Behind a toy boxer's right shoulder, one part carries the arm and the water cylinder that drives it.

Coordinates: b back and u up from the punch axis; o outward from the vertical swing axis, which crosses it at b 0.

- Shoulder fork: 11.4 mm gap, 4.2 mm holes, arms 8 mm deep as far as o 1.5, then tapering to 5 mm at their tips, at o 5.6. A 4 mm pin joins it here. The swing stops at ±25° and clicks there and at 0, under a springy tooth that presses outward at u 3.2 to 4.8.
- Upper arm: its hub turns about the punch axis from o 11.7 to 22.95; bore 8 mm, narrowing slightly.
- Cylinder: a 4.8 mm journal at (b 46, u 8), o 7.15 to 11.65.
- Link: its eye is pinned at (13, −23), from o 21.8 outward.
- Hub and link are kept on by quarter-turn pins: 4.8 mm shank, 4.5 × 2.5 mm cross bar, 5.25 mm deep.
- The cylinder pulls its journal with 20 N at o 19.55, backward and up at 22 to 25°.

The pull decides the layout. A boom runs from the shoulder to the cylinder's eye at 23°, almost along the force, so it is hardly bent in its own plane. The force does lie about 10 mm to one side. That gives some 208 N mm of sideways bending, so the boom thickens from about 4 mm at the eye to 6.3 at its root. Four triangular openings lighten it. At the one nearest the eye, stress is about 25 MPa, which ABS can take.

The arm turns on a hollow stub, 7.8 mm across and 11.8 long, with the pin's lock inside. A boss brings the link's socket out to its plane.

At the swing axis the draft leaves the hub 10.7 mm high, 0.34 mm clear of the fork at each end. Its round inner side has three notches 0.55 mm deep for the tooth, and ears above and below meet the fork at ±25°.

It is injection moulded. Only the swing pin's hole crosses the pull, so two side pins form it.

CAD program (CadQuery, mm):

```python
"""Right truss. x is b and y is u; z = 0 lies at o 9.9.
The left one is drawn, with z outward, and mirrored at the end, so that the right one's z runs inward."""

import math
import cadquery as cq

DRAFT = 0.8
WALL = 1.5
PLAY = 0.2  # off a running shaft
NOTCH = 0.55
END_PLAY = 0.25
LEAD_IN = 0.35
PIVOT, EYE = 5, 4  # a pivot's eye: hole and thickness
JOURNAL = EYE + 2 * END_PLAY
AXLE, AXLE_LENGTH = 8, 11.8  # of the punch pivot
SOCKET = PIVOT - PLAY
LOCK_SEAT = 2.9
LOCK_WALL = 1.1
LOCK_SLOT = 2.7
SWING_X = 32
ARM_X = 47
SWINGS = (-25, 0, 25)
SWING_DRUM = 4.2
SWING_PIN = 4
BLOCK_HALF = 4
FORK_GAP = 5.7
FORK_TIP = (5.6, 2.5)
TRUSS_OUT, ARM_OUT, ARM_HALF = -5.1, -0.5, 2.8
ARM_FACE = ARM_OUT + ARM_HALF
LINK_FACE = ARM_FACE + JOURNAL
ANCHOR, TRUNNION = (13, -23), (46, 8)


def polar(radius, angle, centre=(0, 0)):
    return (centre[0] + radius * math.cos(math.radians(angle)), centre[1] + radius * math.sin(math.radians(angle)))


def heading(a, b):
    return math.degrees(math.atan2(b[1] - a[1], b[0] - a[0]))


def swung(point, angle, centre=(0, 0)):
    """A point of a part that is turned by angle and stands at centre."""
    return polar(math.hypot(*point), heading((0, 0), point) + angle, centre)


SLOPE = math.tan(math.radians(DRAFT))
HERE = cq.Location()
FRONT = cq.Location(cq.Plane.named("XZ"))
PLAN = cq.Location(cq.Plane((0, 0, 0), (-1, 0, 0), (0, 1, 0)))  # outlines in (-x, z), stacked along y


def closed(arcs):
    edges = []
    for arc, after in zip(arcs, arcs[1:] + arcs[:1]):
        if len(arc) == 3:
            edges.append(cq.Edge.makeThreePointArc(*arc))
        edges.append(cq.Edge.makeLine(arc[-1], after[0]))
    return cq.Wire.assembleEdges(edges)


def anticlockwise(points):
    area = sum(a[0] * b[1] - a[1] * b[0] for a, b in zip(points, points[1:] + points[:1]))
    return points if area >= 0 else points[::-1]


def poly(corners):
    """A polygon through corners (x, y) or (x, y, radius)."""
    corners = anticlockwise(list(corners))
    points = [cq.Vector(c[0], c[1], 0) for c in corners]
    ways = [(b - a).normalized() for a, b in zip(points, points[1:] + points[:1])]

    def wire(inset):
        moved = []
        for k, point in enumerate(points):
            a, b = (cq.Vector(-way.y, way.x, 0) for way in (ways[k - 1], ways[k]))
            moved.append(point + (a + b) * (inset / (1 + a.dot(b))))
        arcs = []
        for k, (corner, point) in enumerate(zip(corners, moved)):
            if len(corner) < 3 or not corner[2]:
                arcs.append([point])
                continue
            a, b = ways[k - 1], ways[k]
            turn = math.atan2(a.cross(b).z, a.dot(b))
            radius = max(corner[2] - inset * math.copysign(1, turn), 0.15)
            room = 0.49 * min((point - moved[k - 1]).Length, (moved[(k + 1) % len(moved)] - point).Length)
            run = min(radius * math.tan(abs(turn) / 2), room)
            arcs.append([point - a * run, point + (b - a).normalized() * (run * math.tan(abs(turn) / 4)), point + b * run])
        return closed(arcs)
    return wire


def rect(x0, y0, x1, y1):
    return poly([(x0, y0), (x1, y0), (x1, y1), (x0, y1)])


def disc(centre, diameter):
    return lambda inset: cq.Wire.makeCircle(diameter / 2 - inset, cq.Vector(*centre, 0), cq.Vector(0, 0, 1))


def belt(*circles):
    """The outline that a belt takes round circles (x, y, radius)."""
    circles = anticlockwise(list(circles))
    normals = [heading(a, b) - math.degrees(math.acos((a[2] - b[2]) / math.dist(a[:2], b[:2]))) for a, b in zip(circles, circles[1:] + circles[:1])]

    def wire(inset):
        arcs = []
        for k, (x, y, radius) in enumerate(circles):
            sweep = (normals[k] - normals[k - 1]) % 360
            arcs.append([cq.Vector(*polar(radius - inset, normals[k - 1] + sweep * part, (x, y)), 0) for part in (0, 0.5, 1)])
        return closed(arcs)
    return wire


def lofted(levels, on=HERE):
    """A solid through levels (z, outline, inset)."""
    wires = [outline(inset).moved(on * cq.Location((0, 0, z))) for z, outline, inset in levels]
    return cq.Workplane(obj=cq.Solid.makeLoft(wires, True))


def pad(outline, z0, z1, edge=0.0, on=HERE):
    """A drafted extrusion, widest at the parting if it crosses it and else at z0; edge chamfers its free ends."""
    root = 0 if z0 * z1 < 0 else z0
    steps = [(root, 0)]
    for z in {z0, z1} - {root}:
        run = abs(z - root)
        steps += [(z - math.copysign(edge, z - root), SLOPE * (run - edge)), (z, SLOPE * run + edge)] if 0 < edge < run else [(z, SLOPE * run)]
    return lofted([(z, outline, inset) for z, inset in sorted(steps)], on)


def straight(outline, z0, z1, on=HERE):
    return lofted([(z0, outline, 0), (z1, outline, 0)], on)


def upright(profile, place):
    """A round body along the pull, through (z, diameter)."""
    points = [(0, profile[0][0]), *((d / 2, z) for z, d in profile), (0, profile[-1][0])]
    return cq.Workplane("XZ").polyline(points).close().revolve(360, (0, 0, 0), (0, 1, 0)).translate((*place, 0))


def bore(place, mouth, floor, size):
    """A straight hole, for what turns or slides in it."""
    return upright([(mouth, size + LEAD_IN), (mouth + math.copysign(LEAD_IN, floor - mouth), size), (floor, size)], place)


def notch(radius, angle, centre=(0, 0), depth=NOTCH):
    """A detent's notch in a drum, with flanks of 45 degrees."""
    return poly([swung(corner, angle, centre) for corner in ((radius - depth, 0), (radius + depth, 2 * depth), (radius + depth, -2 * depth))])


def lock_bar(length, width):
    """The outline of a lock's bar, or of the slot that it passes, along x."""
    return belt(*((way * (length - width) / 2, 0, width / 2) for way in (1, -1)))


def lock_room(place, mouth, back):
    """The room that a lock's bar turns in, cored from the back of the piece."""
    wall = mouth - LOCK_SEAT - LOCK_WALL
    return upright([(wall, PIVOT), (back, PIVOT + 2 * SLOPE * (wall - back))], place)


def open_socket(body, place, mouth, back):
    """Cuts a quarter-turn pin's seat and slotted wall, with the room behind them; the slot lies along y."""
    slot = pad(lock_bar(SOCKET - 0.1, LOCK_SLOT), mouth - LOCK_SEAT + 0.1, mouth - LOCK_SEAT - LOCK_WALL - 0.1,
               on=cq.Location((*place, 0), (0, 0, 1), 90))
    return (
        body.cut(bore(place, mouth, mouth - LOCK_SEAT, SOCKET))
        .cut(slot)
        .cut(lock_room(place, mouth, back))
    )


SWING_DEPTH = SWING_X - ARM_X - TRUSS_OUT
SWING_HUB, TRUSS_BACK = FORK_GAP - PLAY, SWING_DEPTH - SWING_DRUM - 1


def swing_seat(way, reach):
    """One end of the swing pin's hole in the truss, with its lead-in; the core of the axle's lock passes between the two."""
    r = SWING_PIN / 2
    return (
        cq.Workplane("XY")
        .polyline([(0.5, 0), (0.5, r), (SWING_HUB - 0.5, r), (SWING_HUB - 0.1, r + 0.3), (reach, r + 0.3), (reach, 0)])
        .close()
        .revolve(360, (0, 0, 0), (1, 0, 0))
        .rotate((0, 0, 0), (0, 0, 1), 90 * way)
        .translate((0, 0, SWING_DEPTH))
        .cut(lock_room((0, 0), WALL + AXLE_LENGTH, TRUSS_BACK))
    )


def make_left_truss():
    half, hub = WALL, SWING_HUB
    # the two ears stop the swing: one way the fork's tips meet their roots, the other way its flanks meet their ends
    root = swung(FORK_TIP, SWINGS[-1])[1] - 0.07
    end = (BLOCK_HALF + 3 * math.sin(math.radians(SWINGS[-1]))) / math.cos(math.radians(SWINGS[-1]))
    boom = cq.Location((*TRUNNION, 0), (0, 0, 1), heading((11, -7), TRUNNION))
    bays = [poly([(x - 4.2, -way * 2.5, 0.4), (x + 4.2, -way * 2.5, 0.4), (x, way * 2.7, 0.4)]) for x, way in ((-9, 1), (-15, -1), (-21, 1), (-27, -1))]

    part = straight(belt((0, SWING_DEPTH, SWING_DRUM), (0, 3, SWING_DRUM + 0.15)), -6, 6, PLAN)
    for swing in SWINGS:
        part = part.cut(straight(notch(SWING_DRUM, swing - 90, (0, SWING_DEPTH)), -7, 7, PLAN))
    part = part.intersect(pad(rect(-5, -hub, 5, hub), 0, TRUSS_BACK))
    part = part.union(pad(poly([(-4.6, -hub, 1), (-4.6, hub, 1), (root, hub), (root, 9.2), (12.8, 9.2, 0.5), (15, -3), (14, -9.2), (root, -9.2), (root, -hub)]), -half, half))
    for side in (1, -1):
        part = part.union(lofted([
            (z, rect(inner, side * (FORK_GAP + 0.1 + grow), outer, side * (9 - grow)), 0)
            for z, inner, outer, grow in ((-half, root + 0.01, 12.2, 0), (SWING_DEPTH + 3.4, root + 0.07, 10.4, 0.07), (SWING_DEPTH - 3, end, 8, 0.15))
        ]))

    side_view = poly([(-40, -4.8), (-28, -4.8), (-4, half - EYE + 0.1), (1, half - EYE + 0.1), (1, 3), (-40, 3)])
    part = part.union(pad(rect(-39, -4, 0, 4), -5, half, on=boom).intersect(straight(side_view, -5, 5, boom * FRONT)))
    # the bays are narrowest at the waist, where the mould's halves meet
    for bay in bays:
        part = part.cut(lofted([(z, bay, -SLOPE * abs(z)) for z in (-5.5, 0, 2)], boom))

    part = (
        part.union(pad(disc(TRUNNION, 9), half - EYE, half, edge=0.4))
        .union(pad(belt((11, -2, 3.6), (*ANCHOR, 4.4)), -half - 0.6, half - 0.2, edge=0.4))
        .cut(pad(belt((11.9, -12.4, 2), (12.3, -16.6, 2)), -half - 0.6, -0.2))
        .union(pad(disc(ANCHOR, 8), 0, LINK_FACE - TRUSS_OUT, edge=0.4))
    )

    # a hollow stub that a pivot turns on; an axle pin locks in its end and keeps the pivot on
    part = part.union(pad(disc((0, 0), AXLE - PLAY), half, half + AXLE_LENGTH, edge=LEAD_IN))
    part = open_socket(part, (0, 0), half + AXLE_LENGTH, TRUSS_BACK)

    part = part.cut(bore(TRUNNION, half - EYE, 2, PIVOT))
    part = open_socket(part, ANCHOR, LINK_FACE - TRUSS_OUT, -half - 0.6)
    for way in (1, -1):
        part = part.cut(swing_seat(way, 7))
    return part


result = make_left_truss().mirror("XY")
```
